- One end wall of a hydraulic oil tank, the one that faces the pump.
- The tank's other walls are 3 mm sheet. Outside they measure 223 mm from rear to front and 340 mm in height, and this part closes them.
- Positions are from the tank's lower rear corner, forward and up.
- Suction pipe: 42.4 mm outside diameter, passing through the wall at 80 / 175 mm.
- Leak-oil nipple: 14 mm outside, 8 mm bore, standing on the outer face at 25 / 60 mm.
- Pressure: only the oil's own head, about 3 kPa. The seams must be oil-tight.
- 40 a year.

With only 3 kPa behind it, the wall's thickness follows from welding. I use 3 mm S235, the same thickness as the sheets that it joins, so that both sides of the seam heat alike.

The plate has the tank's full outside size, 223 x 340 mm, and lies against the edges of the other walls. The seam can then run round the outside, where it can be seen and tested. The corners have a radius of 2 mm.

The suction pipe goes through a 42.8 mm hole, 0.2 mm clear all round, and is welded there. The nipple stands on the face, so its hole needs only the 8 mm of the bore, and the rest of its end rests on the plate.

The part is flat. After the laser its edges are brushed, 0.3 mm off each, which the program does not draw; then it is ready to weld.

CAD program (build123d, mm):

```python
"""Oil tank port end.

x points forward and z up. The tank's lower rear corner is at x = -1145, z = 410; the middle of the plate's thickness is at y = 0.
"""

from build123d import *

DECK_Z = 400
TANK_T = 3
TANK_FOOT = 10
OIL_X = (-1145, -922)
OIL_Z = (DECK_Z + TANK_FOOT, 750)
OIL_SUCTION = (-1065, 585)
OIL_LEAK = (-1120, 470)
SUCTION_PIPE = (42.4, 2)
FUEL_BORE = 8


def side(y=0):
    """The plane at y with x across and z up; it extrudes toward -y."""
    return Plane.XZ.offset(-y)


def outline(points, mode=Mode.ADD):
    """A polygon; a corner's third number is its radius."""
    face = Face(Wire.make_polygon([p[:2] for p in points]))
    for p in points:
        if len(p) > 2:
            face = face.fillet_2d(p[2], [face.vertices().sort_by_distance((*p[:2], 0))[0]])
    add(face if face.normal_at().Z > 0 else -face, mode=mode)


def panel(x0, x1, y0, y1, radius=0, mode=Mode.ADD):
    outline([(*p, radius) if radius else p for p in ((x0, y0), (x1, y0), (x1, y1), (x0, y1))], mode)


def discs(d, *points, mode=Mode.ADD):
    with Locations(*points):
        Circle(d / 2, mode=mode)


def holes(d, *points):
    discs(d, *points, mode=Mode.SUBTRACT)


port = True

with BuildPart() as end:
    with BuildSketch(side()):
        panel(*OIL_X, *OIL_Z, 2)
        if port:
            holes(SUCTION_PIPE[0] + 0.4, OIL_SUCTION)
            holes(FUEL_BORE, OIL_LEAK)
    extrude(amount=TANK_T / 2, both=True)

result = end.part
```
